- Turns with a micrometer's spindle and shows hundredths of a millimetre; the spindle advances 0.5 mm a turn.
- Datum: the front reading edge, positive to the rear.
- Runs over a fixed sleeve 14.6 mm across. Fixed parts reach 38.3 mm inside when the gauge is closed.
- Seat on the spindle: a 1:5 cone, 6.3 mm across at 45.4 and 5.5 mm at 49.4, where the spindle ends. An M4 screw and a 19 mm cap pull the thimble on from behind and need 1 mm of draw.
- A slipping shell, bore 17 mm and 26.7 mm long, turns on its rear part, up to the cap.
- Inside the shell's last 3.5 mm lies a drive spring 3 mm wide. Its 3.0 mm round bead, centred 7.0 mm from the axis, turns the thimble with about 13 N mm when closing and more when opening.
- The user must also be able to turn the thimble directly.
- Oily fingers, indoor bench.
- 4,000 pieces a year.

Fifty marks divide the 0.5 mm turn into hundredths. They lie on a bevel that falls to 15.4 mm at the edge, which brings them within 0.4 mm of the sleeve's surface and reduces parallax. The price is an edge only 0.3 mm thick.

Every fifth mark is longer, but these ten look alike: without figures the user couldn't tell zero from 0.05 mm or any other. So the figures 0, 5, 10 and so on to 45 are engraved behind the long marks, 2 mm high on the plain 18 mm part. They rise clockwise as seen from the rear, since the thimble turns the other way as the gauge opens, and stand upright with the thimble on the user's right.

The body is turned from free-cutting steel, engraved and satin chromed. A 14.8 mm bore clears the sleeve by 0.1 mm a side and runs to 45.4 mm. There the wall closes into a solid end with the 1:5 cone. The end face at 50.4 mm leaves the 1 mm of draw.

Behind a knurled band, 4.4 mm wide, the outside drops to 16.94 mm as a journal for the shell. The band turns the spindle without the slipping drive, for quick opening.

The last 3.5 mm are cut down to 16 mm for the drive spring, with a 3.2 mm hole for its bead.

The part in FreeCAD (millimetres):

```python
"""Thimble."""

from math import pi, radians, tan
import FreeCAD as App
import Part
from FreeCAD import Vector

CONE_D, CONE_END_D, CONE_L, CONE_DRAW = 6.3, 5.5, 4, 1  # thimble seat, 1:5, and the room behind it
ZERO_X = 78.2
TICK_DEPTH = 0.12
THIMBLE_D, THIMBLE_L, NOSE_D, BEVEL_L, THIMBLE_BORE = 18, 50.4, 15.4, 6.3, 14.8
DIVISIONS, THIMBLE_TICKS = 50, (3.5, 5.7)
DIGIT_W, DIGIT_H, DIGIT_PITCH, DIGIT_LINE = 1.2, 2, 1.6, 0.25
FIGURE_FROM, FIGURE_DEPTH = 7, 0.15  # depth at mid-height; the curve leaves 0.09 at head and foot
BARS = {"a": (0, 0, 1, 0), "b": (1, 0, 0, 1), "c": (1, 1, 0, 1), "d": (0, 2, 1, 0),
        "e": (0, 1, 0, 1), "f": (0, 0, 0, 1), "g": (0, 1, 1, 0)}  # strokes of a digit: column, row from the top, width, drop
DIGITS = ["abcdef", "bc", "abdeg", "abcdg", "bcfg", "acdfg"]  # 0 to 5
KNURL_D, BAND = 19.5, (19.2, 23.6)
KNURL_PITCH, KNURL_ANGLE, KNURL_DEPTH = 1, 30, 0.25  # one diamond knurl for band and shell
SHELL_BORE = 17
SHELL_PLAY = 0.06
CHANNEL_D, CHANNEL_L, BEAD_HOLE_D = 16, 3.5, 3.2
CONE_FROM = ZERO_X + THIMBLE_L - CONE_L - CONE_DRAW
SPINDLE_L = CONE_FROM + CONE_L
STRIP_T = 0.3
FRICTION_SPRING = (STRIP_T, 3, [0.4, (300, SHELL_BORE / 2 - STRIP_T), 0.4, (270, 1.2), 0.4])  # greased, it slips at about 13 N mm: 6 for drag, 7 N on the work
BEAD_R = SHELL_BORE / 2 - STRIP_T - FRICTION_SPRING[2][3][1]

ORIGIN, AXIS = Vector(0, 0, 0), Vector(0, 0, 1)


def bevel_r(z):
    return (NOSE_D + (THIMBLE_D - NOSE_D) * z / BEVEL_L) / 2


THIMBLE = [(NOSE_D, 0), (THIMBLE_D, BEVEL_L), (THIMBLE_D, BAND[0]), (KNURL_D, BAND[0] + 0.7), (KNURL_D, BAND[1] - 0.3), (KNURL_D - 0.6, BAND[1]),
           (SHELL_BORE - SHELL_PLAY, BAND[1]), (SHELL_BORE - SHELL_PLAY, THIMBLE_L - CHANNEL_L), (CHANNEL_D, THIMBLE_L - CHANNEL_L), (CHANNEL_D, THIMBLE_L)]
THIMBLE_INSIDE = [(THIMBLE_BORE, 0), (THIMBLE_BORE, CONE_FROM - ZERO_X), (CONE_D, CONE_FROM - ZERO_X), (CONE_END_D, SPINDLE_L - ZERO_X), (CONE_END_D, THIMBLE_L)]


def polygon_face(points):
    return Part.Face(Part.makePolygon(points + points[:1]))


def section(outside, inside=0):
    """Half section of a round piece; inside is a plain bore or a list like outside."""
    if not isinstance(inside, list):
        inside = [(inside, outside[0][1]), (inside, outside[-1][1])]
    return polygon_face([Vector(d / 2, 0, z) for d, z in outside + inside[::-1]])


def pyramid(corners, tip):
    sides = [[a, b, tip] for a, b in zip(corners, corners[1:] + corners[:1])]
    return Part.Solid(Part.Shell([polygon_face(points) for points in [corners] + sides]))


def knurl(piece, d, start, end):
    """Sinks a band of the piece in work, and fills it with staggered rows of pyramids."""
    teeth, rows = round(pi * d / KNURL_PITCH), round(2 * (end - start) * tan(radians(KNURL_ANGLE)) / KNURL_PITCH)
    step = (end - start) / rows
    foot = [Vector(d / 2 - KNURL_DEPTH - 0.02, 0.48 * KNURL_PITCH * u, 0.96 * step * v) for u, v in ((1, 0), (0, 1), (-1, 0), (0, -1))]
    tooth = pyramid(foot, Vector(d / 2, 0, 0))
    base = Vector(0, 0, start)
    band = Part.makeCylinder(d / 2 + 0.5, end - start, base).cut(Part.makeCylinder(d / 2 - KNURL_DEPTH, end - start, base))
    pyramids = []
    for row in range(1, rows):
        for i in range(teeth):
            copy = tooth.copy()
            copy.Placement = App.Placement(Vector(0, 0, start + row * step), App.Rotation(AXIS, 180 * row / teeth + 360 * i / teeth))
            pyramids.append(copy)
    return piece.cut(band).fuse(pyramids)


thimble = section(THIMBLE, THIMBLE_INSIDE).revolve(ORIGIN, AXIS, 360)

along = Vector(bevel_r(1) - bevel_r(0), 0, 1).normalize()
half = 0.2 * 2**0.5
across_x = Vector(0, half, 0)
across_y = along.cross(across_x)
centre = Vector(bevel_r(0) + half - TICK_DEPTH, 0, 0) - along * 0.2
profile = polygon_face([centre + across_x, centre + across_y, centre - across_x, centre - across_y])
ticks = []
for i in range(DIVISIONS):
    length = THIMBLE_TICKS[1] if i % 5 == 0 else THIMBLE_TICKS[0]
    tick = profile.extrude(along * (length + 0.2))
    tick.rotate(ORIGIN, AXIS, 360 * i / DIVISIONS)
    ticks.append(tick)
thimble = thimble.cut(ticks)

# Figures behind the long marks; they read from the edge to the rear, and rise clockwise as seen from the rear
column, row = DIGIT_W - DIGIT_LINE, (DIGIT_H - DIGIT_LINE) / 2
figures = []
for i in range(DIVISIONS // 5):
    for place, digit in enumerate(str(5 * i)):
        for across, down, width, drop in [BARS[bar] for bar in DIGITS[int(digit)]]:
            corner = Vector(THIMBLE_D / 2 - FIGURE_DEPTH, down * row - DIGIT_H / 2, FIGURE_FROM + place * DIGIT_PITCH + across * column)
            stroke = Part.makeBox(1, drop * row + DIGIT_LINE, width * column + DIGIT_LINE, corner)
            stroke.rotate(ORIGIN, AXIS, -360 * 5 * i / DIVISIONS)
            figures.append(stroke)
thimble = thimble.cut(figures)

bead_hole = Part.makeCylinder(BEAD_HOLE_D / 2, CHANNEL_L, Vector(BEAD_R, 0, THIMBLE_L - CHANNEL_L))
thimble = thimble.cut(bead_hole).removeSplitter()
thimble = knurl(thimble, KNURL_D, BAND[0] + 0.5, BAND[1] - 0.1)

result = thimble
Part.show(result)
```
